- Front wall of a case gripper. When the fork draws back, this wall holds the case. Datum: the tool flange's centre; y across, z up.
- Side plates: inner faces at y = ±292, down to z = -645. Top plate: 20 mm thick, top at z = -20; its front edge meets the wall's back.
- Fourteen fork tines, 18 × 12 mm at a pitch of 36 mm, pass through at z = -622 to -610.
- Fourteen clamp tines at the same pitch move between z = -513 and -183.
- At z = -580 the wall carries two 20 mm guides at y = ±252 and a 43 mm cylinder at y = 0, each with an M8 end thread. A shock absorber strikes at y = -52.
- Two photocells sit at z = -50, y = -215 and 180.
- Push: 750 N from a case at least 200 mm wide.
- 500 a year.

Twenty-eight openings in a flat wall are laser work, so the grid is cut from 12 mm 6061-T6 and anodised. It fills the space between the side plates, 584 × 625 mm.

The slots are 22 mm wide, 2 mm clear of a tine on each side. The upper ones run from z = -555 to -70, and the lower ones leave the fork 6 mm above and below. Between them a band of 49 mm stays whole, just high enough for the cylinder's 43 mm socket. The guides' sockets lie in the same band. All three are milled 3 mm deep, so the shafts are located by their ends and not by their screws.

The bars between slots are 14 mm wide. A narrow case leans on five of them, 150 N each; over 485 mm that gives 150 × 485 / 8 = 9.1 N m and 27 MPa. M6 threads in the edges take the side plates, and four screws go back into the top plate.

CAD program (CadQuery, mm):

```python
"""Stripper grid. y and z count from the tool flange's centre; x = 0 is the wall's back, and +x points forward."""

import math
import cadquery as cq

SIDES = (1, -1)  # toward +y; toward -y
PITCH = {6: 1}
CLEAR = {6: 6.6, 8: 9}
SLIP = 0.04  # play of a pin in its bore
ADAPTER_T = 20
DECK_Y = 292
DECK_T = 20
DECK_Z = -ADAPTER_T - DECK_T
DECK_FRONT_SCREWS = (-270, -90, 90, 270)
BAR_T = 12
GRIPPER_FOOT = -645
TINES = 14
TINE_PITCH = 36
TINE_YS = [(k - (TINES - 1) / 2) * TINE_PITCH for k in range(TINES)]
GRID_SLOTS, GRID_SLOT_W = [(-555, -70), (-628, -604)], 22
GRID_SCREWS = (-90, -260, -450, -625)
GUIDE_D = 20
GUIDE_Y = 252
SHAFT_SOCKET = 3  # guides and cylinders stand in bored sockets
FORK_Z = -580
CYLINDER_D = 43
PHOTOCELLS, PHOTOCELL = [(-215, -50), (180, -50)], (44, 50, 45)
LUG = 10

SHAFT_YS = (-GUIDE_Y, 0, GUIDE_Y)
FORK_SHAFTS = [(y, FORK_Z) for y in SHAFT_YS]
PHOTOCELL_SCREWS = [(y + way * (PHOTOCELL[1] / 2 + LUG), z) for y, z in PHOTOCELLS for way in SIDES]
GRID_TOP_SCREWS = [(y, DECK_Z + DECK_T / 2) for y in DECK_FRONT_SCREWS]


def edge_tap(d, depth):
    """A blind thread in the +y edge, with the drill's full diameter and tip under it."""
    core = (d - PITCH[d]) / 2
    floor = DECK_Y - depth
    deep = floor - 2 * PITCH[d]
    return (
        cq.Workplane("XY")
        .polyline([
            (0, DECK_Y),
            (d / 2, DECK_Y),
            (d / 2, floor),
            (core, floor),
            (core, deep),
            (0, deep - core * math.tan(math.radians(20))),
        ])
        .close()
        .revolve(360, (0, 0), (0, 1))
    )


# plate with the guide and cylinder sockets in its back
grid = (
    cq.Workplane("YZ")
    .moveTo(0, (GRIPPER_FOOT - ADAPTER_T) / 2)
    .rect(2 * DECK_Y, -ADAPTER_T - GRIPPER_FOOT)
    .extrude(BAR_T)
    .pushPoints(FORK_SHAFTS[::2])
    .circle((GUIDE_D + SLIP) / 2)
    .cutBlind(SHAFT_SOCKET)
    .pushPoints(FORK_SHAFTS[1:2])
    .circle((CYLINDER_D + SLIP) / 2)
    .cutBlind(SHAFT_SOCKET)
    .faces("<X")
    .edges("%CIRCLE")
    .chamfer(0.5)
)

# deck, rod and photocell screws, from the front
front = cq.Workplane("YZ", origin=(BAR_T, 0, 0))
grid = (
    grid.copyWorkplane(front)
    .pushPoints(GRID_TOP_SCREWS)
    .hole(CLEAR[6])
    .pushPoints(FORK_SHAFTS)
    .cskHole(CLEAR[8], CLEAR[8] + 2 * 4.5, 90)
    .pushPoints(PHOTOCELL_SCREWS)
    .hole(5)
)

# slots between the bars
for low, high in GRID_SLOTS:
    slots = (
        cq.Workplane("YZ")
        .pushPoints([(y, (low + high) / 2) for y in TINE_YS])
        .rect(GRID_SLOT_W, high - low)
        .extrude(BAR_T)
        .edges("|X")
        .fillet(3)
    )
    grid = grid.cut(slots)

# side frame screws
tap = edge_tap(6, 15)
for z in GRID_SCREWS:
    for tool in (tap, tap.mirror("XZ")):
        grid = grid.cut(tool.translate((BAR_T / 2, 0, z)))

result = grid
```
